Customers bolt grippers to this turning plate. Heights in mm from the top of the ball bearing under it.

- Bearing: bore 20, 7 wide. The drive shaft's head fills its bore up to -3.5; plate and shaft must clamp the inner ring (23.8 outside) between them and be centred on each other.
- Shaft: six M3 threads on radius 6.25, for M3 x 14 cap screws with 5.5 x 3 heads; a 2 x 6 pin at radius 7.75, 30° from a screw, in a hole 3.6 deep.
- A fixed ring, 28 inside and 46 outside, reaches up to 5.5. Its notches are read against the plate's angle.
- Tool face: eight M5 on a 32 circle, a 20 H9 centring recess, a slot for a 3 mm pin at radius 16; no higher than 14.
- A passage of 4 or more through the centre.
- Torque 1.25 N m, tilt 2.4 N m, 78 N down or sideways, 74 N pull.
- Need: 10,000 yearly.

The plate is a disc, 45 mm across and 8 mm thick, turned from 6061-T6 bar. Its underside clears the fixed ring by 0.5 mm. Below it a 23 mm neck sits on the bearing's inner ring, and a 19.97 mm spigot enters the bore, so the bearing centres plate and shaft together. The spigot ends 0.3 mm short of the shaft's head; the screws therefore clamp the ring before plate and shaft can touch.

The screws sit in an 18.8 mm well below the centring recess, with their heads 0.5 mm under its floor, out of the tool's way. The pin alone could take the torque: 1.25 N m at 7.75 mm is 161 N.

The M5 threads run through the full 8 mm, which helps in aluminium. But they are open below, and a gripper's screw that reaches in more than 8.5 mm strikes the fixed ring and jams the plate. The customer's drawing therefore limits the screws' reach to 8 mm, which keeps them 0.5 mm off the ring. Blind holes would stop a longer screw, but their floor and the tap's run-out would cost about 3 mm of thread. A 5 mm hole makes the passage. The rim carries engraved ticks 0.2 mm deep, with a long one every 45°, and anodising protects the faces from wear.

The part in CadQuery (millimetres):

```python
"""Table. Its face is z = 0, 14 above the bearing's top, with the locating slot on +x.

UPPER_Z, JOINT_Z, SPIGOT_Z and TABLE_TOP are heights from the base of the bearing's housing; the bearing's top is at 33 there.
"""

import math
import cadquery as cq

DRILL_POINT = 140
EDGE = 0.3  # broken edges and small lead-ins
SLOT_W, SLOT_L, SLOT_DEPTH = 3, 5, 3.5  # H9 locating slots for 3 mm ISO 2338 pins
UPPER_BORE = 20
UPPER_W = 7
UPPER_Z = 26
THROUGH_D = 5
FLANGE_D = 23
JOINT_Z = 29.5
PIN_R = 7.75
PIN_ANGLE = 30
PIN_HOLE_L = 3.6
SLIP = 0.03  # play of a spigot in its seat
M3_CLEAR = 3.4
TABLE_D, TABLE_T, TABLE_TOP, TABLE_CHAMFER = 45, 8, 47, 0.6
TOOL_M, TOOL_HOLES, TOOL_R, TOOL_CSINK_D = 5, 8, 16, 5.6  # note on the customer's drawing: screws reach in 8 at most, as the fixed ring lies 0.5 below
RECESS_D, RECESS_DEPTH = 20, 4.5  # H9 centring recess for the tooling
WELL_D, WELL_DEPTH = 18.8, 8
TABLE_NIP = 0.3  # the spigot stands off the shaft, so the screws clamp the inner ring between the two shoulders
SPIGOT_Z = JOINT_Z + TABLE_NIP
TABLE_PIN_HOLE_D = 2.05  # the pin keys the table to the shaft
TABLE_SCREWS = 6
TABLE_SCREW_R = 6.25
SCALE_SECTORS, TICK_DEPTH, TICK_ANGLE = 8, 0.2, 60
TICKS = [(0, 4.2)] + [(s * a, 2) for a in (2, 4, 6, 8) for s in (-1, 1)] + [(s * a, 3) for a in (10, 15, 20) for s in (-1, 1)]  # degrees, length


def polar(radius, angle):
    return radius * math.cos(math.radians(angle)), radius * math.sin(math.radians(angle))


TOOL_POINTS = [polar(TOOL_R, (k + 0.5) * 360 / TOOL_HOLES) for k in range(TOOL_HOLES)]
TABLE_SCREW_POINTS = [polar(TABLE_SCREW_R, k * 360 / TABLE_SCREWS) for k in range(TABLE_SCREWS)]
PIN_POINT = polar(PIN_R, PIN_ANGLE)


def point_length(d):
    return d / 2 / math.tan(math.radians(DRILL_POINT / 2))


def turned(profile):
    """A solid of revolution about z from (radius, z) corners."""
    return cq.Workplane("XZ").polyline(profile).close().revolve(360, (0, 0, 0), (0, 1, 0))


shoulder, spigot_end = UPPER_Z + UPPER_W - TABLE_TOP, SPIGOT_Z - TABLE_TOP
spigot_r = (UPPER_BORE - SLIP) / 2
tick_half = 2 * TICK_DEPTH * math.tan(math.radians(TICK_ANGLE / 2))

pin_hole = turned([
    (0, 0),
    (TABLE_PIN_HOLE_D / 2 + EDGE, 0),
    (TABLE_PIN_HOLE_D / 2, EDGE),
    (TABLE_PIN_HOLE_D / 2, PIN_HOLE_L),
    (0, PIN_HOLE_L + point_length(TABLE_PIN_HOLE_D)),
])

sector = cq.Workplane("XY", origin=(0, 0, -TABLE_T))
for angle, length in TICKS:
    x, y = polar(TABLE_D / 2 - TICK_DEPTH, angle)
    sector = (
        sector.polyline([(x, y), (x + 2 * TICK_DEPTH, y - tick_half), (x + 2 * TICK_DEPTH, y + tick_half)])
        .close()
        .extrude(length)
    )

table = turned([
    (THROUGH_D / 2, spigot_end),
    (spigot_r - EDGE, spigot_end),
    (spigot_r, spigot_end + EDGE),
    (spigot_r, shoulder),
    (FLANGE_D / 2, shoulder),
    (FLANGE_D / 2, -TABLE_T),
    (TABLE_D / 2 - EDGE, -TABLE_T),
    (TABLE_D / 2, -TABLE_T + EDGE),
    (TABLE_D / 2, -TABLE_CHAMFER),
    (TABLE_D / 2 - TABLE_CHAMFER, 0),
    (RECESS_D / 2 + EDGE, 0),
    (RECESS_D / 2, -EDGE),
    (RECESS_D / 2, -RECESS_DEPTH),
    (WELL_D / 2, -RECESS_DEPTH),
    (WELL_D / 2, -WELL_DEPTH),
    (THROUGH_D / 2 + EDGE, -WELL_DEPTH),
    (THROUGH_D / 2, -WELL_DEPTH - EDGE),
])
table = (
    table.copyWorkplane(cq.Workplane("XY"))
    .pushPoints(TOOL_POINTS)
    .cskHole(TOOL_M, TOOL_CSINK_D, 90, depth=TABLE_T)
    .copyWorkplane(cq.Workplane("XY", origin=(0, 0, -WELL_DEPTH)))
    .pushPoints(TABLE_SCREW_POINTS)
    .circle(M3_CLEAR / 2)
    .cutBlind(spigot_end)
    .copyWorkplane(cq.Workplane("XY"))
    .pushPoints([(TOOL_R, 0)])
    .slot2D(SLOT_L, SLOT_W)
    .cutBlind(-SLOT_DEPTH)
)
table = table.edges(
    cq.selectors.BoxSelector(
        (TOOL_R - SLOT_L / 2 - 0.1, -SLOT_W / 2 - 0.1, -0.1),
        (TOOL_R + SLOT_L / 2 + 0.1, SLOT_W / 2 + 0.1, 0.1),
        boundingbox=True,
    )
).chamfer(EDGE)
table = table.cut(pin_hole.translate((*PIN_POINT, spigot_end)))
for k in range(SCALE_SECTORS):
    table = table.cut(sector.rotate((0, 0, 0), (0, 0, 1), k * 360 / SCALE_SECTORS))

result = table
```
